Datum for this bracket is the line through two M3 screws in the lid of a drone's payload case, 46 mm apart. The bracket hangs the front of that case from two rubber dampers.

- The dampers' lower faces are centred 58.6 mm ahead of the screw line and 15.2 mm above the lid.
- Those faces look down on a plane that rises 16° toward the front.
- Each damper is 15 mm across and takes an M4 screw from below; the two are 50 mm apart.
- The front pair carries up to 60 N together in a 3 g landing.
- Rotor vibration and rain.
- One per aircraft, 10,000 a year.

Lid and dampers lie on two planes 16° apart, so the simplest bracket is a strip of sheet with one 16° bend. I blank and bend it from 5052-H32, which takes the bend without cracking.

The strip is 68 mm wide, which leaves 9 mm from each damper hole to the edge. The foot reaches 22 mm behind the bend and the arm 57 mm ahead of it.

The dampers pull the arm up, so the worst section is across the foot's two screw holes: 60 N × 59 mm = 3.5 N·m on 61 mm of sheet. At 2 mm thickness that is about 87 MPa, less than half the sheet's yield strength. At 1.2 mm it would be about 240 MPa, and the foot would bend.

The inside bend radius is 2 mm, equal to the thickness. Corners are rounded, and the part is tumbled and painted.

The model, in CadQuery:

```python
"""Front hanger."""

from math import radians, tan
import cadquery as cq

CLEAR = {2: 2.4, 2.2: 2.5, 2.5: 2.9, 2.9: 3.3, 3: 3.4, 4: 4.5}
RAKE, BODY_HEIGHT = 13, 300
BODY = cq.Location((0, 0, BODY_HEIGHT), (0, -RAKE, 0))
PAYLOAD_LEAN = 3
PAYLOAD = cq.Location((178, 0, 74), (0, PAYLOAD_LEAN, 0))
CASE_HEIGHT = 158
END_PLATE = 2
CASE_TOP = CASE_HEIGHT + 2 * END_PLATE
LID_BOLTS = [(-33, -23), (-33, 23)]
MOUNT_TOP = -78
MOUNT_THICK = 4
DAMPER_SIZE, DAMPERS, HANGER_THICK, HANGER_RADIUS, HANGER_EDGE = (15, 15), {"front": (196, 25)}, 2, 2, 9
DAMPER_FOOT = MOUNT_TOP - MOUNT_THICK - DAMPER_SIZE[1]


def point(place, *at):
    return cq.Vector((place * cq.Location(at)).toTuple()[0])


# An angle of sheet between the case and a pair of dampers. Its origin is the outer corner of the bend, its foot lies along -X.
damper_x, damper_y = DAMPERS["front"]
under = PAYLOAD.inverse * BODY * cq.Location((damper_x, 0, DAMPER_FOOT - HANGER_THICK))
seat = point(under, 0, 0, 0)
along = point(under, 1, 0, 0) - seat
angle = RAKE + PAYLOAD_LEAN
width = 2 * (damper_y + HANGER_EDGE)
reach = (seat.z - CASE_TOP) / along.z
corner = seat - along * reach
foot_hole = (corner.x - LID_BOLTS[1][0], LID_BOLTS[1][1])
arm_hole = (reach, damper_y)

outer = HANGER_RADIUS + HANGER_THICK
setback = outer * tan(radians(angle / 2))


def leg(hole, size):
    """A flat leg along +X from the end of the bend, with its pair of holes."""
    x, y = hole
    length = x + HANGER_EDGE - setback
    return (
        cq.Workplane("XY")
        .moveTo(setback + length / 2, 0)
        .rect(length, width)
        .extrude(HANGER_THICK)
        .edges("|Z")
        .edges(">X")
        .fillet(HANGER_EDGE / 2)
        .faces(">Z")
        .workplane(origin=(0, 0, 0))
        .pushPoints([(x, y), (x, -y)])
        .hole(CLEAR[size])
    )


foot = leg(foot_hole, 3).rotate((0, 0, 0), (0, 0, 1), 180)
arm = leg(arm_hole, 4).rotate((0, 0, 0), (0, 1, 0), -angle)
bend = (
    cq.Workplane("YZ", origin=(-setback, 0, 0))
    .moveTo(0, HANGER_THICK / 2)
    .rect(width, HANGER_THICK)
    .revolve(angle, (0, outer), (-1, outer))
)

result = foot.union(bend).union(arm)
```
